The contact arms of a 12 kV breaker stand out from its epoxy poles as live copper tubes, and each needs an insulating cover, 18,000 a year. Measured from the face where the arm butts on its terminal, the arm is 49 mm in diameter and 164 long; the terminal behind it is 45. The pole has a socket round the terminal, 66.2 in diameter at its floor, 14 behind that face, and open from 1 in front of it. Round the arm's end sits a ring of sprung fingers, 87 across, from 146 to 198; its front 25 must stay free to spread over the cabinet's contact. The arm is slid in after the cover is in place and runs up to 70 K warmer than the room. The cover carries only its own weight.

This is a tube with a foot for the socket and a cup for the fingers. Epoxy insulates and bonds well to the epoxy pole, and 18,000 a year repay a mould for pressure gelation. The foot is 66 in diameter and is glued 15 deep into the socket; three small steps lead down to a tube of 60. Two cores form the bore and meet 100 from the foot's end, so their taper of 0.75 degrees widens it by 1.3 on the radius at most. At that waist it is 49.4, which leaves 0.2 round the arm; the arm grows by 49 x 17e-6 x 70 = 0.06 in diameter and stays free. The tube's wall there is 5.3. The cup is 91 in bore at its floor and leaves 2 round the fingers. It ends 5 past the arm, so all of the arm is covered and the fingers' front 29 is free.

The part in CadQuery (millimetres):

```python
"""Arm sleeve, along z; its foot's end lies on z = 0, 14 behind the face where the arm butts on its terminal."""

from math import acos, radians, sin, tan
import cadquery as cq

DRAFT = 1
SEAM = 0.8
SLEEVE_SEAT = 15  # how deep an arm's sleeve is bonded into the pole, behind the socket's step
CORE_DRAFT = 0.75
SLEEVE_L, SLEEVE_R, SLEEVE_FOOT, SLEEVE_CUP = SLEEVE_SEAT + 168, 30, 33, (49, 40)
SLEEVE_WAIST = 100  # where the bore's two drafted cores meet
ARM_D = 49


def outline(plane, *corners):
    """A closed outline through corners (u, v), or (u, v, radius) where one is rounded; the first is sharp."""
    points = [cq.Vector(*c[:2]) for c in corners]
    path = plane.moveTo(*corners[0])
    for k, c in enumerate(corners[1:], 1):
        if len(c) < 3:
            path = path.lineTo(*c)
            continue
        p = points[k]
        back, on = (points[k - 1] - p).normalized(), (points[(k + 1) % len(points)] - p).normalized()
        half = acos(back.dot(on)) / 2
        leg, rise = c[2] / tan(half), c[2] / sin(half) - c[2]
        start, middle, end = p + back * leg, p + (back + on).normalized() * rise, p + on * leg
        path = path.lineTo(start.x, start.y).threePointArc((middle.x, middle.y), (end.x, end.y))
    return path.close()


(cup, cup_l), r = SLEEVE_CUP, SLEEVE_R
floor, bore, mouth = SLEEVE_L - cup_l, ARM_D / 2 + 0.2, cup + cup_l * tan(radians(DRAFT))
steps = [c for k in range(SLEEVE_FOOT - r) for c in ((SLEEVE_FOOT - k, SLEEVE_SEAT + 10 + 6 * k), (SLEEVE_FOOT - k - 1, SLEEVE_SEAT + 12 + 6 * k))]
foot_end, cup_end = [(bore + abs(z - SLEEVE_WAIST) * tan(radians(CORE_DRAFT)), z) for z in (0, floor + 4)]
sleeve = outline(
    cq.Workplane("XZ"),
    foot_end, (SLEEVE_FOOT, 0, 0.5), *steps, (r, floor, 3), (cup, floor, 4), (mouth, SLEEVE_L, 1.2),
    (mouth - 3.5, SLEEVE_L, 1.2), (cup - 3.5, floor + 4, 2), cup_end, (bore, SLEEVE_WAIST),
).revolve(360, (0, 0, 0), (0, 1, 0))

# The mould's seam along both sides; it is trimmed off where the foot sits in the pole
seam = outline(
    cq.Workplane("XZ", origin=(SEAM / 2, 0, -SEAM / 2)),
    (r - 2, SLEEVE_SEAT + 5), (SLEEVE_FOOT, SLEEVE_SEAT + 5), *steps, (r, floor, 3), (cup, floor, 4),
    (mouth, SLEEVE_L - 1), (cup - 2, SLEEVE_L - 1), (cup - 2, floor + 3), (r - 2, floor + 3),
).extrude(SEAM / 2, both=True)
for turn in (0, 180):
    sleeve = sleeve.union(seam.rotate((0, 0, 0), (0, 0, 1), turn))

result = sleeve
```
